- A trim strip across the forehead of a small robot's round head. It hides the seam between the crown and the tinted visor.
- Datum: a line from the head's centre, 33 degrees above level toward the face. u is sideways and v is up, both square to that line, in mm.
- Crown and visor: one sphere of radius 42.5. The crown's wall is 1.5 thick.
- Seam: passes v = -2.3 in the middle and v = 1.3 at u = ±27.
- Location: the crown's rim has two notches at u = ±10, each 3.2 wide, open downward and closed at v = 1.3.
- Above it, a lamp hood rises out of the crown from v = 5.1.
- It must stay on when the robot falls on its face. The crown is lifted off for service, so the strip must not tie it to the visor.
- Quantity: 2,000 a year.

The head takes the first knock in a fall, so the strip is moulded in tough polycarbonate, tinted pale blue. It is a piece of a spherical shell from radius 42.58 to 43.9 mm: 1.32 mm thick, with 0.08 mm left under it for glue.

Its lower edge follows the seam and overhangs it by about 0.4 mm in the middle. The strip is 54 mm across, 6.9 mm high in the middle and 1.2 mm at the tips. The top stops at v = 4.2, below the lamp hood.

Two lugs, 3 mm wide, reach 1.2 mm into the crown's notches with 0.1 mm of play at each side. They set the strip's place while the glue dries. Afterwards the glue takes the sideways knocks: with that play, the lugs catch the strip only if the glue gives way. It is glued to the crown alone, so both lift off together.

The part in FreeCAD (millimetres):

```python
"""Brow."""

import FreeCAD as App
import Part
from FreeCAD import Vector

RIB = 1.2
WALL = 1.5
HEAD_R = 42.5
TRIM = 1.4
BROW = (27, -2.7, 1.3, 4.2)
GLUE = 0.08  # film under the glued trim
BROW_LUG = (10, 3, 1.8)


def ball(r):
    """Its poles and seam lie clear of the strip."""
    return Part.makeSphere(r).rotated(Vector(0, 0, 0), Vector(0, 1, 0), 90)


def head_shell(inside=HEAD_R - WALL, outside=HEAD_R):
    return ball(outside).cut(ball(inside))


half, low, end, high = BROW
a, b = Vector(-half, end, 20), Vector(half, end, 20)
c, d = Vector(half, end + RIB, 20), Vector(-half, end + RIB, 20)
profile = Part.Wire([
    Part.Arc(a, Vector(0, low, 20), b).toShape(),
    Part.LineSegment(b, c).toShape(),
    Part.Arc(c, Vector(0, high, 20), d).toShape(),
    Part.LineSegment(d, a).toShape(),
])
brow = Part.Face(profile).extrude(Vector(0, 0, 30))
brow = brow.common(head_shell(HEAD_R + GLUE, HEAD_R + TRIM))

u, wide, deep = BROW_LUG
lugs = []
for side in (1, -1):
    lug = Part.makeBox(wide, deep, 30, Vector(side * u - wide / 2, -0.6, 20))
    lugs.append(lug.common(head_shell(HEAD_R - 1.2, HEAD_R + 0.6)))
brow = brow.fuse(lugs).removeSplitter()

result = brow
Part.show(result)
```
